This part pushes the crank of a toggle clamp shut and then stands as a strut, with 6 kN on it in clamping and 19 kN at the limit. It joins an 11.99 mm pin in a fork to an 11.98 mm pin in the crank, each across a slot 6.4 mm wide whose floor lies 9.5 mm behind the fork's pin and 10 mm behind the crank's. As the clamp opens, the link leans up to 20 degrees toward the crank's floor, which falls away at 25 degrees from 4 mm past the pin, on the fork's side. At dead centre the pins' nominal places are 30 mm apart, the joints have 0.02 mm of play in all, and the toggle should then be squeezed by 0.025 mm. Grease is packed in once, and we build 15,000 clamps a year.

The eyes' distance decides the preload, so it comes first: 30 + 0.02 + 0.025 = 30.045 mm. Drilling can't hold that, so both 12 mm eyes are ground after hardening.

The slots allow a thickness of 6 mm with 0.2 mm free on each side. Less their lead-ins, the eyes bear on 5.4 mm, so 19 kN gives 19,000/(12 x 5.4) = 293 MPa. That, with rubbing under grease, asks for a hard surface on a tough core: 16MnCr5, case-hardened.

Each end has a 9 mm radius, which leaves 3 mm round the eye and clears both slot floors. At its full lean the waist still clears the crank's floor by 0.7 mm, because that floor falls away. The waist is 13 mm wide and carries 19,000/78 = 244 MPa in compression. It runs into both ends in tangent arcs, without a notch.

The outline is flat, so it is cut from plate. The edges are chamfered by 0.4 mm, so they don't scrape the slots.

CAD program (build123d, mm):

```python
"""Link."""

import math
from build123d import *

LEAD_IN = 0.3
TOGGLE_SPAN = 30
PIN_D = 12
FORK_PIN_D = PIN_D - 0.01
CRANK_PIN_D = PIN_D - 0.02
TOGGLE_PLAY = (PIN_D - FORK_PIN_D) + (PIN_D - CRANK_PIN_D) / 2  # half of each pin's play, and the fork pin's twice: in the link, and in the needle rollers that carry the pin
STOP_PRELOAD = 0.025  # about 1.7 kN in the link at dead centre, and 1 kN at rest, with the fork 0.8 mm past it
LINK = TOGGLE_SPAN + TOGGLE_PLAY + STOP_PRELOAD  # between the eyes' centres
LINK_T = 6
LINK_EYE_R = 9
LINK_WAIST = 13
LINK_EDGE = 0.4


def facing(normal, points):
    """Places for holes, their z out of the face."""
    return [Plane(origin=point, z_dir=normal).location for point in points]


def led_in(d, depth):
    CounterSinkHole(d / 2, d / 2 + LEAD_IN, depth, 90)


def link_outline():
    """Two eyes and a waist that is tangent to both; origin at the fork pin."""
    dip = LINK_EYE_R - LINK_WAIST / 2
    off = ((LINK / 2) ** 2 - dip**2) / (2 * dip)
    share = LINK_EYE_R / math.hypot(LINK / 2, off)
    x, y = share * LINK / 2, share * off
    with BuildSketch() as s:
        with BuildLine():
            ThreePointArc((x, y), (-LINK_EYE_R, 0), (x, -y))
            ThreePointArc((x, -y), (LINK / 2, -LINK_WAIST / 2), (LINK - x, -y))
            ThreePointArc((LINK - x, -y), (LINK + LINK_EYE_R, 0), (LINK - x, y))
            ThreePointArc((LINK - x, y), (LINK / 2, LINK_WAIST / 2), (x, y))
        make_face()
    return s.sketch


with BuildPart() as p:
    extrude(link_outline(), LINK_T / 2, both=True)
    chamfer(p.edges().filter_by(Plane.XY), LINK_EDGE)
    for side in (1, -1):
        with Locations(*facing((0, 0, side), [(x, 0, side * LINK_T / 2) for x in (0, LINK)])):
            led_in(PIN_D, LINK_T / 2)

result = p.part
```
